In a hollow robot joint, this part links the motor's rotor to the reducer's input. Distances run rearward from the reducer's input face.

- Reducer input: 34 mm outside diameter, six M3 threads on a 27.5 mm circle.
- Motor rotor: 40 mm bore, 14 mm long, from 0.5 mm; bonded on.
- Ball bearing: 40 mm bore, from 24.5 to 31.5 mm; bonded on with a medium retaining compound, which a press parts.
- Brake disc: 40 mm bore with two flats 38 mm apart, from 35.5 to 43.5 mm.
- Encoder ring: 38 mm bore, its front face at 51.5 mm.
- A 20 mm cable tube, which turns slowly with the reducer's output, passes through the middle. From 51.5 to 57.5 mm it carries a 28 mm hub, whose radial M3 set screw, at 54.5 mm, must be reachable from outside while the encoder ring is off. A 34.5 mm disc follows the hub.
- Torque up to 0.8 N m, at 2,000 rpm.
- Three a year.

Everything here sits round one axis, so the part is turned, in 6061-T6. Torque hardly matters: 0.8 N m in a wall that is 2 mm thick at its thinnest gives about 0.2 MPa. Concentricity and room for the tube decide the shape.

At the front a 34.02 mm recess, 2.5 mm deep, centres the shaft on the reducer. Behind it a 4 mm web takes six M3 screws and has a 21 mm bore, 0.5 mm clear of the tube all round. The rest is bored to 34 mm, which leaves 3 mm round the tube's hub.

Outside, a 44 mm flange stops the rotor. One 39.97 mm diameter serves rotor, bearing and brake, and a step to 37.97 mm stops the encoder ring. Two flats are milled for the brake disc. A slot 3 mm wide and 4 mm long in the rear end lets a key reach the set screw inside. The encoder ring covers this slot, so it goes on after that screw is tightened and comes off before it is eased. The seats stay uncoated.

The part in CadQuery (millimetres):

```python
"""Rotor shaft. The reducer's input face lies at z = -31.5, and rearward is -z."""

import cadquery as cq

CLEAR = {3: 3.4, 4: 4.5, 5: 5.5, 6: 6.6, 8: 8.4, 10: 10.5}  # ISO 273
REDUCER_TURN = 15
INPUT_SCREW_R = 13.75
LEAD_ANGLE = 150
ENCODER_AT = -83
ENCODER_TURN = 10
ROTOR_SHAFT = [(37.97, -88, 0.5), (37.97, ENCODER_AT), (39.97, ENCODER_AT, 0.3), (39.97, -32), (44, -32), (44, -29, 0.3), (34.02, -29, 0.3), (34.02, -31.5), (21, -31.5), (21, -35.5), (34, -35.5), (34, -88, 0.3)]
ROTOR_FLATS, ROTOR_FLATS_TO, ROTOR_SLOT = 38, -65, (3, 4)
SIDES = (1, -1)


def chamfered(profile):
    """A turned profile as (radius, z) points, with its chamfers cut."""
    points, out = [cq.Vector(p[0] / 2, p[1]) for p in profile], []
    for k, (p, here) in enumerate(zip(profile, points)):
        out += [here + (points[i % len(points)] - here).normalized() * p[2] for i in (k - 1, k + 1)] if len(p) > 2 else [here]
    return [(v.x, v.y) for v in out]


shaft = cq.Workplane("XZ").polyline(chamfered(ROTOR_SHAFT)).close().revolve(360, (0, 0, 0), (0, 1, 0))

# flats that drive the brake disc
flats = (
    cq.Workplane("XY", origin=(0, 0, ROTOR_FLATS_TO))
    .pushPoints([(s * (ROTOR_FLATS / 2 + 5), 0) for s in SIDES])
    .rect(10, 30)
    .extrude(-30)
)

# a key reaches the set screw of the cable tube's hub here
slot = (
    cq.Workplane("XY")
    .box(10, *ROTOR_SLOT, centered=(True, True, False))
    .translate((ROTOR_FLATS / 2, 0, ROTOR_SHAFT[0][1]))
    .rotate((0, 0, 0), (0, 0, 1), LEAD_ANGLE - ENCODER_TURN)
)

screw_holes = (
    cq.Workplane("XY", origin=(0, 0, -31.5))
    .polarArray(INPUT_SCREW_R, REDUCER_TURN, 360, 6)
    .circle(CLEAR[3] / 2)
    .extrude(-4)
)

result = shaft.cut(flats).cut(slot).cut(screw_holes)
```
